Last gear and output shaft of a model-car servo. z starts at the lower bearing's underside.

- Driven 3:1 by 11 teeth, module 0.5, shift +0.4, at 11.0 mm centres, z 1.6 to 5.7.
- Lower bearing 5 × 11 × 3, z 0 to 3, held by its outer ring. Upper bearing 6 × 10 × 2.5, z 8.1 to 10.6, slides on. 0.2 mm end play.
- A 6 × 0.8 O-ring passes over the shaft end and seals at z 11.
- Horn from z 12.5: 23-tooth spline, 5.9 mm across, 3.5 mm engaged; M3 × 6 screw seated at z 17.6.
- A keyed plastic insert, about 4.8 mm across and 2 mm high, ends at z 5.8.
- Fixed stop faces above z 5.7, outside radius 4.9, must limit travel to ±90°. They lie 1.2 mm beyond the shaft's centre line, seen from the dog at mid-travel.
- Housing bore 17.5 mm. A wheel of 7.24 mm radius turns at 11.0 mm centres, z 5.7 to 7.7.
- 1.4 N m, 76 N on the horn at z 17.6. 20,000 a year.

Turning a 17 mm gear down to a 6 mm shaft wastes most of the bar, and a dog and keyed pocket cannot be turned. At 20,000 a year, metal injection moulding forms them together with the spline. The 33 teeth are then hobbed and case-hardened, and the bearing seats ground.

The tips are 17.1 mm across, 0.2 mm inside the housing. The lower bearing presses into the gear itself, with 1.9 mm of steel left under the tooth roots. A 7 mm shoulder clears the passing wheel by 0.26 mm and ends at z 7.9 for the end play.

The shaft is weakest at the spline round its M3 thread. At 1.4 N m it sees about 74 MPa in shear. The teeth work harder: the same torque is 170 N at 8.25 mm radius, on 3.7 mm of shared face. At the tip of one tooth, with a form factor of about 3.2, it bends the root to about 290 MPa, which case-hardened steel bears.

Two 20° tapers, at the ends of spline and journal, open the O-ring gently. The dog is 2.4 mm square and high, at 6 mm radius, and meets the stops flat.

CAD program (build123d, mm):

```python
"""Output gear."""

from collections import namedtuple
from functools import cache
from math import acos, cos, degrees, pi, radians, sin, tan
from build123d import *

LEAD_IN = 0.3
Gear = namedtuple("Gear", "module teeth shift pressure_angle backlash", defaults=(20, 0.02))
SHIFT = 0.4
OUTPUT_WHEEL = Gear(0.5, 33, -SHIFT, backlash=0.025)
SPLINE = Gear(0.236, 23, 0, 30, 0)  # 23-tooth servo spline, 5.9 across


def pitch_r(gear):
    return gear.module * gear.teeth / 2


def tip_r(gear):
    return pitch_r(gear) + gear.module * (1 + gear.shift)


def root_r(gear):
    return tip_r(gear) - 2.25 * gear.module


OUTPUT_Z, SKIRT_D, SKIRT_H, OUTPUT_FACE = 25.9, 13, 1.3, 4
OUTPUT_HEAD_H = SKIRT_H + OUTPUT_FACE
LOWER_BEARING, UPPER_BEARING = (5, 11, 3), (6, 10, 2.5)  # 685 and MR106, open: bore, outside, width
UPPER_BEARING_Z = 34
END_PLAY = 0.2
LOWER_SEAT_D = LOWER_BEARING[1] - 0.01
SHAFT_D = UPPER_BEARING[0] - 0.01
SHOULDER_D = 7
RELIEF_D, RELIEF_H = 9.8, 0.3
INSERT_D = 4.8
INSERT_FLATS = 3.8
INSERT_FLOOR = 5.8
CORE_D, CORE_H = 2.4, 7
STOP_R, STOP_L, STOP_W, STOP_H = 6, 2.4, 2.4, 2.4  # the dog on the output gear
EDGE_R = 0.3
SEAL_LEAD_ANGLE, SEAL_LEAD_L, SEAL_LEAD_R = 20, 0.8, 0.5  # lead-in for the shaft seal to ISO 3601-2, at the ends of spline and journal
HORN_Z = 42
HUB_H = 3.6
SPLINE_L = 3.5
CHIP_GROOVE_W = 0.8
HUB_Z = HORN_Z - HUB_H
HORN_SCREW_D = 3
HORN_TAP_L = 6.2
HORN_DRILL_L = 7.2
SHAFT_TOP = HUB_Z + SPLINE_L + CHIP_GROOVE_W
UP = (Align.CENTER, Align.CENTER, Align.MIN)


def level(z):
    return Plane.XY.offset(z)


def polar(r, angle):
    return r * cos(radians(angle)), r * sin(radians(angle))


def at_level(sketch, z):
    return Pos(0, 0, z) * sketch


def half_tooth(gear, r):
    """Half the angle that a tooth covers at radius r; flanks are radial under the base circle."""
    alpha = radians(gear.pressure_angle)
    base = pitch_r(gear) * cos(alpha)
    thickness = gear.module * (pi / 2 + 2 * gear.shift * tan(alpha)) - gear.backlash
    roll = acos(base / max(r, base))
    return degrees(thickness / (2 * pitch_r(gear)) + tan(alpha) - alpha - tan(roll) + roll)


@cache
def teeth(gear, grow=0, relief=0):
    """Involute outline with a tooth on +X, grown all round by grow, and at its roots by relief more."""
    top, root, step = tip_r(gear) + grow, root_r(gear) + grow + relief, 360 / gear.teeth
    base = pitch_r(gear) * cos(radians(gear.pressure_angle))
    foot = base if base > root + 0.05 else root

    def flank(r, side, turn=0):
        return polar(r, turn + side * (half_tooth(gear, r) + degrees(grow / r)))

    with BuildLine() as tooth:
        for side in (-1, 1):
            if foot > root:
                Line(flank(root, side), flank(foot, side))
            ThreePointArc(*(flank(r, side) for r in (foot, (foot + top) / 2, top)))
        ThreePointArc(flank(top, -1), (top, 0), flank(top, 1))
        ThreePointArc(flank(root, 1), polar(root, step / 2), flank(root, -1, step))
    plan = Face(Wire([edge.rotate(Axis.Z, k * step) for k in range(gear.teeth) for edge in tooth.edges()]))
    return plan if plan.normal_at().Z > 0 else -plan


SHOULDER_H = UPPER_BEARING_Z - END_PLAY - OUTPUT_Z
SPLINE_FROM, SHAFT_H = HUB_Z - OUTPUT_Z, SHAFT_TOP - OUTPUT_Z
JOURNAL_H, SEAL_LEAD_END_R = SPLINE_FROM - SEAL_LEAD_L, SHAFT_D / 2 - SEAL_LEAD_L * tan(radians(SEAL_LEAD_ANGLE))


def tapered_shaft(top):
    """A shaft that ends at top in a blended cone, which starts well inside the squeezed seal and opens it gently."""
    with BuildPart() as shaft:
        with BuildSketch(Plane.XZ) as half:
            Polygon((0, 0), (SHAFT_D / 2, 0), (SHAFT_D / 2, top - SEAL_LEAD_L), (SEAL_LEAD_END_R, top), (0, top), align=None)
            fillet(half.vertices().group_by(Axis.Y)[1], SEAL_LEAD_R)
        revolve(axis=Axis.Z)
    return shaft.part


def spline():
    """The shaft's end, with a lead-in for seal and horn. Its teeth run out into the cone of the journal, so the seal meets no step."""
    with BuildPart() as end:
        add(tapered_shaft(SHAFT_H))
        extrude(at_level(teeth(SPLINE), JOURNAL_H), SHAFT_H - JOURNAL_H, mode=Mode.INTERSECT)
    return end.part


def insert_plan(press=0):
    """Two flats key the drive insert to the gear."""
    with BuildSketch() as plan:
        Circle((INSERT_D + press) / 2)
        Rectangle(2 * INSERT_D, INSERT_FLATS + press, mode=Mode.INTERSECT)
    return plan.sketch


def stop_dog():
    with BuildPart() as dog:
        with BuildSketch(level(OUTPUT_HEAD_H)):
            with Locations((0, STOP_R)):
                RectangleRounded(STOP_W, STOP_L, EDGE_R)
        extrude(amount=STOP_H)
    return dog.part


with BuildPart() as gear:
    Cylinder(SKIRT_D / 2, SKIRT_H, align=UP)
    extrude(at_level(teeth(OUTPUT_WHEEL), SKIRT_H), OUTPUT_FACE)
    add(stop_dog())
    Cylinder(SHOULDER_D / 2, SHOULDER_H, align=UP)
    add(tapered_shaft(SPLINE_FROM))
    add(spline())
    # seats of the lower bearing and of the drive insert
    with BuildSketch(Plane.XZ):
        r, h = LOWER_SEAT_D / 2, LOWER_BEARING[2]
        Polygon((0, 0), (r + LEAD_IN, 0), (r, LEAD_IN), (r, h), (RELIEF_D / 2, h), (RELIEF_D / 2, h + RELIEF_H), (0, h + RELIEF_H), align=None)
    revolve(axis=Axis.Z, mode=Mode.SUBTRACT)
    extrude(insert_plan(), INSERT_FLOOR, mode=Mode.SUBTRACT)
    Cylinder(CORE_D / 2, CORE_H, align=UP, mode=Mode.SUBTRACT)  # cored for even walls
    with Locations((0, 0, SHAFT_H)):
        Hole(HORN_SCREW_D / 2, HORN_TAP_L)
        Hole(1.25, HORN_DRILL_L)

result = gear.part
```
